A quarter-turn lock holds a control cabinet's door shut against a sponge seal that pushes back with about 200 N, and its cam needs something fixed to the cabinet to pull on, even when the door is still 3 mm ajar. The lock's axis is 58 mm below the underside of the cabinet's roof; the cam is 4 mm thick and 19 mm wide with a round end 38 mm from the axis, and swings up from the left, seen from the front, to stand upright with its front face 30 mm behind the door's outer face. The panel of electrical modules is brought in from the front with its top edge 38 mm below the roof, and 20 cabinets a year are built.

The cam must first catch the door and then draw it in, so the catch needs a ramp and a flat. One strip of 3 mm S235 gives both: laser-cut, bent once by 12 degrees, and welded to the roof by its upper edge.

The ramp is 24 mm long and rises about 5 mm toward the door. A cam that is 3 mm too far forward still slips behind it, and is pulled back as it turns. The 22 mm flat starts 2 mm to the left of the lock's axis, so the cam comes to rest on it and doesn't slide back.

The catch hangs down 28 mm. That overlaps the cam's end by 8 mm and leaves 10 mm for the module panel to pass below. The 200 N act 24 mm from the weld; if the flat alone carried them, it would see 145 MPa against a yield of 235.

The model, in build123d:

```python
"""Lock catch. The cam bears on z = 0, and comes from -x."""

import math
from build123d import *

CATCH = (22, 28, 3)
RAMP_X, RAMP_L, RAMP_ANGLE = -2, 24, 12  # the cam runs up the catch's ramp, and draws in a door that is 3 ajar


def round_corner(sketch, point, radius):
    fillet(sketch.vertices().sort_by_distance((*point, 0))[0], radius)


def folded(line, t, r, plane=Plane.XY):
    """The section of a folded sheet, from its middle line, thickness and inside radius."""
    points = [Vector(*p) for p in line]
    ways = [(b - a).normalized() for a, b in zip(points, points[1:])]
    normals = [Vector(-w.Y, w.X) for w in (ways[0], *ways, ways[-1])]
    mitres = [(a + b) * (t / 2 / (1 + a.dot(b))) for a, b in zip(normals, normals[1:])]
    left, right = [[tuple(p + m * side)[:2] for p, m in zip(points, mitres)] for side in (1, -1)]
    with BuildSketch(plane) as sketch:
        Polygon(*right, *left[::-1], align=None)
        for k in range(1, len(points) - 1):
            inside, outside = (left, right) if ways[k - 1].cross(ways[k]).Z > 0 else (right, left)
            round_corner(sketch, inside[k], r)
            round_corner(sketch, outside[k], r + t)
    return sketch.sketch


flat, high, t = CATCH
ramp = math.radians(RAMP_ANGLE)
with BuildPart() as catch:
    extrude(folded([(RAMP_X + flat, t / 2), (RAMP_X, t / 2), (RAMP_X - RAMP_L * math.cos(ramp), t / 2 + RAMP_L * math.sin(ramp))], t, t, Plane.XZ), high, dir=(0, -1, 0))

result = catch.part
```
